The middle phase of a 12 kV breaker enters and leaves through two straight bushings. Each needs a conductor from the plug contact inside to the line's lug outside. Lengths count outward from the breaker's middle.
- Inside: a louvred contact band for a 20 mm rod, from 142 to 155 mm. The rod is pushed in blind, through a 20.5 mm guide; the socket has room inward to 138 mm.
- Epoxy resin is cast round the conductor from 182 to 468 mm.
- Outside: a cable lug with two M12 bolts, 40 mm apart. Nothing may reach beyond 650 mm.
- 630 A continuously, 20 kA for 4 s.
- The line may pull down with 250 N, midway between the bolts.
- Outdoors, in polluted air.
- 2,000 a year.

The plug contact asks for a 20 mm rod and the lug for a flat. Forging makes both from one piece of copper, with no joint inside the resin to heat up. The palm, 40 x 8 mm with rounded edges, has 317 mm² against the rod's 314 mm², so the rod is simply flattened.

At 630 A the rod carries 2.0 A/mm². At 20 kA it carries 64 A/mm², which in 4 s heats it by about 95 K from 20 °C. Already warm from its 630 A, say at 80 °C, it gains nearly 120 K and reaches about 200 °C; the short-time current test must start with the rod at 80 °C, not cold, to show that the resin stands this. ETP copper is chosen for its conductivity.

The rod starts at 140 mm with a 2 mm chamfer. That leads it into the band, which then lies on the full diameter. The palm runs from 502 to 582 mm, clear of the resin. Its two 13 mm holes, 40 mm apart, are drilled after forging.

The 250 N pull acts 74 mm outside the resin and bends the rod there with 250 x 74 / 785 = 24 MPa. Tin plating keeps the bolted joint from corroding.

CAD program (CadQuery, mm):

```python
"""Straight conductor."""

import cadquery as cq

CROWN, FORGED_EDGE = 1, 2  # the draft of a forged rod's end; radius
ROD_D, ROD_END = 20, 140  # inner end
PALM_FROM, PALM_END, PALM_W, PALM_T, PALM_HOLES, PALM_HOLE = 502, 582, 40, 8, (522, 562), 13  # lugs for M12


def panel(w, h, r):
    return cq.Sketch().rect(w, h).vertices().fillet(r)


def level(z):
    return cq.Workplane("XY", origin=(0, 0, z))


def straight_forging():
    """Crowns the inner end, and flattens the outer one to a palm."""
    round_end = PALM_FROM - 20
    rod = level(ROD_END).circle(ROD_D / 2).extrude(round_end - ROD_END).faces("<Z").edges().chamfer(2)
    crown = (
        cq.Workplane("XZ")
        .polyline([(0, ROD_END), (ROD_D / 2, ROD_END), (ROD_D / 2, ROD_END + CROWN)])
        .close()
        .revolve(360, (0, 0), (0, 1))
    )
    palm = (
        level(PALM_FROM)
        .box(PALM_W, PALM_T, PALM_END - PALM_FROM, centered=(True, True, False))
        .edges("not <Z")
        .fillet(FORGED_EDGE)
    )
    shoulder = level(round_end).circle(ROD_D / 2).extrude(2, taper=30)
    neck = (
        level(round_end)
        .placeSketch(
            panel(ROD_D - 0.4, ROD_D - 0.4, ROD_D / 2 - 0.5),
            panel(PALM_W, PALM_T, FORGED_EDGE).moved(cq.Location(cq.Vector(0, 0, PALM_FROM - round_end))),
        )
        .loft(ruled=True)
    )
    return rod.cut(crown).union(shoulder).union(neck).union(palm)


forging = straight_forging()

holes = (
    cq.Workplane("XZ")
    .pushPoints([(0, z) for z in PALM_HOLES])
    .circle(PALM_HOLE / 2)
    .extrude(PALM_T, both=True)
)

result = forging.cut(holes)
```
